A brittle samarium-cobalt ring magnet drives our pump spindle at 48,000 rpm, and it needs something round it to keep it from bursting. That retainer is your part, one per pump, 300 a year.

The magnet is 20 mm outside, ground to h5, 12 mm inside and 25 mm long. It is bonded to the shaft with its upper end against a 15 mm shoulder. It is magnetised across, so its field has to pass through your part to reach the motor core. The core's bore is 23.5 mm and lies level with the magnet over its full length. The shaft can move about 0.05 mm sideways in its damped bearings, and purge nitrogen rises through the gap. Expect fore-vacuum and up to 120 °C. The magnet must stay held over that whole range.

The magnet is weak in tension, so it should be squeezed before it ever turns. A plain tube, 25 mm long so that it covers the whole magnet, is turned from grade 5 titanium and shrunk on.

Titanium is non-magnetic, so it doesn't short-circuit the field. It also keeps its grip when hot. Aluminium would outgrow the magnet by about 20 × 13.6e-6 × 100 = 0.027 mm, nearly the whole fit.

- **Bore:** 19.97 mm, held to H6. At the full 0.03 mm of interference the hoop stress is at most 0.03 / 20 × 114,000 = 171 MPa. The sleeve's own mass at speed adds 4,430 × 52.8² = 12 MPa. Both together are far below this alloy's yield, about 830 MPa.
- **Fitting:** at 300 °C the bore grows 20 × 8.6e-6 × 280 = 0.048 mm, so the sleeve drops on. One end of the bore has a 0.3 mm chamfer as a lead-in.
- **Outside:** 22 mm. The wall is 1 mm, and 0.75 mm stays free to the core.

CAD program (build123d, mm):

```python
"""Magnet sleeve."""

from build123d import *

FINE = 0.3
CORE_H = 25
MAGNET_D, SLEEVE_D, SLEEVE_SHRINK = 20, 22, 0.03
SLEEVE_OUT = [(SLEEVE_D, 0), (SLEEVE_D, CORE_H)]
SLEEVE_IN = [(MAGNET_D - SLEEVE_SHRINK, CORE_H, FINE), (MAGNET_D - SLEEVE_SHRINK, 0)]


def corner(profile, i):
    """Corner i of a profile as (radius, z): one point, or the two ends of its chamfer."""
    before, here, after = (Vector(p[0] / 2, p[1]) for p in (profile[k % len(profile)] for k in (i - 1, i, i + 1)))
    ends = [here + (p - here).normalized() * size for size in profile[i][2:] for p in (before, after)]
    return [(p.X, p.Y) for p in ends or [here]]


def section(profile):
    with BuildSketch(Plane.XZ) as sketch:
        Polygon(*[p for i in range(len(profile)) for p in corner(profile, i)], align=None)
    return sketch.sketch


outside = SLEEVE_OUT
inside = SLEEVE_IN

with BuildPart() as piece:
    revolve(section(outside + inside), Axis.Z)

result = piece.part
```
